Six booms on a satellite each swing open once, in weightlessness. One spring per boom does the work, so six are needed a year. Angles and positions are seen along the hinge axis.

- The spring sits on a 15 mm arbor, in a 26 mm gap between the hinge's cheek and a flange.
- On the boom: a 3 mm pin parallel to the axis, 33 mm from it, standing 8 mm above the cheek. It is at 30 degrees when the boom is open.
- On the fixed side: a 4 mm pin at x = −15, y = −22 mm, standing 29 mm above the cheek.
- The boom folds clockwise, by 82 degrees on four hinges and 103 on two.
- At least 0.3 N m with the boom open.
- It may stay folded for months.

One spring for both folding angles keeps the six hinges alike, so the 103-degree hinge sets the stress.

I wind 2 mm stainless spring wire to a 19.5 mm mean diameter, 80 degrees short of 9.2 turns. The model shows the spring fitted with the boom open, where the preload has drawn it in to 19 mm and the full 9.2 turns. Wound to the model's shape, it would not push at all there. Folding tightens the coil, and its 17 mm bore still clears the arbor. At a pitch of 2.3 mm it is about 23 mm long, inside the 26 mm gap, and the turns do not rub.

The legs leave at opposite ends, because one pin is short and the other long. They are 34 and 28 mm, and reach a few millimetres past their pins so they cannot slip off.

The rate is 190,000 × 2⁴/(64 × 19 × 9.55) = 262 N mm per radian, legs included. With 80 degrees of preload that gives 0.37 N m open, and 0.84 at 103 degrees. The wire then bears 32 × 840/(π × 2³) = 1,070 MPa before curvature, which hard-drawn wire can hold for months. The finished spring is copper-plated.

The model, in build123d:

```python
"""Boom spring, as fitted and preloaded with the boom open. z = 0 is the middle of the first leg's wire, 3 mm above the cheek."""

from math import asin, atan2, cos, degrees, hypot, radians, sin
from typing import NamedTuple
from build123d import *

HUB_DOWEL_X = 33
OPEN_ANGLE = 30
ANCHOR_AT = (-15, -22)


class Coil(NamedTuple):
    """A right-handed torsion spring about z: the first leg leaves the coil at start, the second after wrap."""

    radius: float
    wire: float
    pitch: float
    start: float
    wrap: float
    legs: tuple
    preload: float

    @property
    def height(self):
        return self.pitch * self.wrap / 360

    def leg(self, end):
        """Root and tip of the first (0) or second (1) leg."""
        angle = self.start + end * self.wrap
        root = Vector(*polar(self.radius, angle), end * self.height)
        return root, root + Vector(*polar(self.legs[end], angle + (90 if end else -90)))


def polar(radius, angle):
    return radius * cos(radians(angle)), radius * sin(radians(angle))


def boom_coil(radius=9.5, wire=2, pitch=2.3, turns=9, legs=(34, 28), preload=80):
    """The first leg presses on the boom's pin, the second on the fixed one: 0.37 N m open, 0.74 folded by 82 degrees, 0.84 by 103."""
    first = OPEN_ANGLE - degrees(asin((radius + wire / 2 + 1.5) / HUB_DOWEL_X))
    second = degrees(atan2(ANCHOR_AT[1], ANCHOR_AT[0]) + asin((radius + wire / 2 + 2) / hypot(*ANCHOR_AT)))
    return Coil(radius, wire, pitch, first + 90, (second - first - 180) % 360 + 360 * turns, legs, preload)


BOOM_COIL = boom_coil()
coil = BOOM_COIL

(root, tip), (last_root, last_tip) = coil.leg(0), coil.leg(1)
parts = round(coil.wrap / 360)
turn = Edge.make_helix(coil.pitch, coil.height / parts, coil.radius)
turns = [Pos(0, 0, coil.height * k / parts) * Rot(0, 0, coil.start + coil.wrap * k / parts) * turn for k in range(parts)]
with BuildPart() as spring:
    with BuildSketch(Plane(tip, z_dir=root - tip)):
        Circle(coil.wire / 2)
    sweep(path=Wire([Edge.make_line(tip, root), *turns, Edge.make_line(last_root, last_tip)]), is_frenet=True)

result = spring.part
```
